Compressed air at up to 6.9 bar enters a spray gun through this fitting, which also has to hold the plastic grip up against the gun without crushing it. From the grip's underside as datum, the grip's floor is 5 mm thick with a 10.3 mm hole, and above it a steel air tube begins at 6.3 mm, threaded M10 x 1 inside for 12.5 mm, with a floor 14 mm deep round its 6 mm bore. Below, the fitting must offer an external G1/4 thread to ISO 228 for a hose nut that covers its last 9.5 mm, and a flat end for a sealing ring of 6.2 x 10 mm; 20,000 a year are needed.

A spanner has to turn it, so it is turned from 14 mm hexagon bar, in brass C360, nickel plated. The hexagon's upper face clamps the grip.

Above that face an M10 x 1 stub 19.8 mm long screws into the tube, with locking sealant. When the hexagon first touches the grip, the stub's tip is 0.5 mm short of the tube's floor at 20.3 mm. Half a turn later it bottoms, which limits the squeeze on the plastic and tightens the thread against metal.

The lower end has 9 mm of G1/4 thread with a 2 mm relief. Its end face is flat from the 5 mm bore to 11.3 mm, wider than the sealing ring on both sides. The thinnest waist is 9.6 mm across and leaves 2.3 mm of wall round the bore. The whole fitting is 43 mm long.

CAD program (FreeCAD, mm):

```python
"""Air inlet.

z runs up from its lower end face; the grip's underside is at z = 23.2.
TUBE_FOOT (the shoulder under the air tube's upper thread), GRIP_Z, GRIP_FLOOR
and INLET_Z are heights above a level 24.5 mm below that end face.
"""

import math
import FreeCAD as App
import Part
from FreeCAD import Vector

M10 = (10, 1)
G14 = (13.157, 1.337)
TUBE_FOOT = 121
GRIP_Z = 47.7
GRIP_FLOOR = 52.7
INLET_Z = 24.5
INLET_AF = 14
TUBE_L = 67
TUBE_SOCKET = 14
INLET_BORE = 5
INLET_L = TUBE_FOOT - TUBE_L + TUBE_SOCKET - 0.5 - INLET_Z  # it bottoms half a turn after it clamps the grip, and so can't crush it


def root(thread):
    return round(thread[0] - 1.4 * thread[1], 1)


seat, neck, tip = GRIP_Z - INLET_Z, root(G14), root(M10)

# corners (diameter, z)
corners = [
    # its G1/4 thread lies in the coupling nut
    (neck, 0), (G14[0], (G14[0] - neck) / 2), (G14[0], 9), (neck, 9), (neck, 11),
    (10.2, 11), (10.2, 12), (neck, 12), (neck, 13.5), (9.6, 13.5), (9.6, 17),
    (INLET_AF, 17), (16.4, 17.7), (16.4, seat - 0.7), (INLET_AF, seat),
    # screwed into the air tube
    (M10[0], seat), (M10[0], GRIP_FLOOR - 2 - INLET_Z), (M10[0], INLET_L - 3 - (M10[0] - tip) / 2),
    (tip, INLET_L - 3), (tip, INLET_L),
]

bar_r = INLET_AF / 2 / math.cos(math.radians(30))
hexagon = [
    Vector(bar_r * math.cos(math.radians(60 * i)), bar_r * math.sin(math.radians(60 * i)), 0)
    for i in range(6)
]
bar = Part.Face(Part.makePolygon(hexagon + hexagon[:1])).extrude(Vector(0, 0, 50))

profile = [Vector(0, 0, 0)] + [Vector(d / 2, 0, z) for d, z in corners] + [Vector(0, 0, INLET_L)]
turned = Part.Face(Part.makePolygon(profile + profile[:1])).revolve(Vector(0, 0, 0), Vector(0, 0, 1), 360)

bore = Part.makeCylinder(INLET_BORE / 2, INLET_L + 2, Vector(0, 0, -1))
inlet = turned.common(bar).cut(bore).removeSplitter()

result = inlet
Part.show(result)
```
